This piece closes the rear edge of a film-covered drone wing between two ribs. 64 are needed a year.

Datum: x forward from the wing's rear edge, z up from its flat underside.

- The ribs are 1.5 mm thick at a pitch of 420 mm; the piece is glued between their faces.
- The wing is 1.5 mm thick at x 0. Its upper face rises forward at 12.9°; the lower face is flat.
- Films are bonded on both faces and need at least 20 mm of width each.
- Each film pulls forward with up to 100 N per metre of edge. The edge should not bow by more than 3 mm.
- Outdoors, -60 to 50 °C.
- Weight matters, as the piece lies far behind the balance point.

Spruce is stiff along the grain for its weight, takes glue well and can be planed to a wedge, so no mould is needed. One long strip is bevelled, then sawn into lengths of 418.5 mm that fit between the rib faces.

The wedge follows the wing: 1.5 mm thick at the rear and 7.25 mm at the front, 25 mm wide. That gives both films 25 mm to bond on.

The width also carries the films' pull. Two films give 0.2 N/mm. Taken as hinged at the ribs, the piece sees 0.2 × 418.5²/8 = 4,380 N mm. With a section modulus of about 320 mm³ at the thin edge, the stress is 14 MPa, low for spruce along the grain. It bows about 1.6 mm at 10 GPa, and less once the glued ends help. Each piece weighs about 20 g.

The part in build123d (millimetres):

```python
"""Trailing edge. Here x runs aft, with the wing's rear edge at 0 and the piece's front at -25; y is up from the underside, and z runs along the span from the piece's middle."""

import math
from build123d import *

LAMINATE = 1.5
LAP = 20  # of the film on a leading edge
CREASE_R = 20  # where the film passes over a rib's corner
EDGE_W = 25
EDGE_T = 1.5
CHORD = 1130
BAY = 420
NOSE_R, NOSE_LAND = 18, 72  # aerofoil: nose radius, and how far the leading edge shell reaches under the wing
NOSE_ARCS = [(125, NOSE_R), (29, 110), (24.5, 520)]  # turn and radius, from below round the nose
FACET, FACET_TURN = 129, 4  # each of the first four rows of cells lies on a flat of its own


def sin(degrees):
    return math.sin(math.radians(degrees))


def cos(degrees):
    return math.cos(math.radians(degrees))


def atan(rise, run):
    return math.degrees(math.atan2(rise, run))


def polar(radius, degrees):
    return Vector(radius * cos(degrees), radius * sin(degrees))


def course(profile):
    """A profile's lines and arcs."""
    at, heading, edges = Vector(profile[0]), profile[1], []
    for straight, turn, radius in profile[2]:
        if straight:
            edges.append(Edge.make_line(at, at := at + polar(straight, heading)))
        if turn:
            centre = at + polar(radius, heading - 90)
            edges.append(Edge.make_three_point_arc(at, centre + polar(radius, heading + 90 - turn / 2), at := centre + polar(radius, heading + 90 - turn)))
            heading -= turn
    return edges


def end_of(profile):
    return course(profile)[-1] @ 1, profile[1] - sum(move[1] for move in profile[2])


def closed(edges, *corners):
    """The face inside these edges, closed by lines through the corners."""
    points = [edges[-1] @ 1, *map(Vector, corners), edges[0] @ 0]
    face = Face(Wire([*edges, *(Edge.make_line(a, b) for a, b in zip(points, points[1:]))]))
    return face if face.normal_at().Z > 0 else -face


def polygon(*corners):
    return closed([Edge.make_line(Vector(corners[0]), Vector(corners[1]))], *corners[2:])


WING_NOSE = (Vector(NOSE_R + NOSE_LAND, 0), 180, [(NOSE_LAND, *NOSE_ARCS[0]), (1, *NOSE_ARCS[1]), (1, *NOSE_ARCS[2]), (LAP, 0, 0)])
BACK_START = end_of((*WING_NOSE[:2], WING_NOSE[2][:-1]))
FACETS = [(LAP + FACET, FACET_TURN, CREASE_R), (FACET, FACET_TURN, CREASE_R), (FACET, FACET_TURN, CREASE_R)]
KNEE, KNEE_HEADING = end_of((*BACK_START, [*FACETS, (FACET, 0, 0)]))
TAIL_SLOPE = atan(KNEE.Y - EDGE_T, CHORD - KNEE.X)
FACETS.append((FACET, TAIL_SLOPE + KNEE_HEADING, CREASE_R))
RUN_START = end_of((*BACK_START, FACETS))[0]


def back_to(x):
    """The wing's back, from the leading edge shell to x."""
    return *BACK_START, [*FACETS, ((x - RUN_START.X) / cos(TAIL_SLOPE), 0, 0)]


def section_to(x):
    return *WING_NOSE[:2], WING_NOSE[2][:-1] + back_to(x)[2]


OUTLINE = [p for edge in course(section_to(CHORD))[1:] for p in edge.positions([k / 24 for k in range(1, 25)]) if p.Y >= NOSE_R or p.X > NOSE_R]


def top_at(x):
    a, b = next((a, b) for a, b in zip(OUTLINE, OUTLINE[1:]) if b.X >= x - 1e-6)
    return a.Y + (b.Y - a.Y) * (x - a.X) / (b.X - a.X)


EDGE_SECTION = [(-EDGE_W, 0), (0, 0), (0, top_at(CHORD)), (-EDGE_W, top_at(CHORD - EDGE_W))]
sketch = polygon(*EDGE_SECTION)
thickness = BAY - LAMINATE

with BuildPart() as part:
    extrude(sketch, amount=thickness / 2, both=True)

result = part.part
```
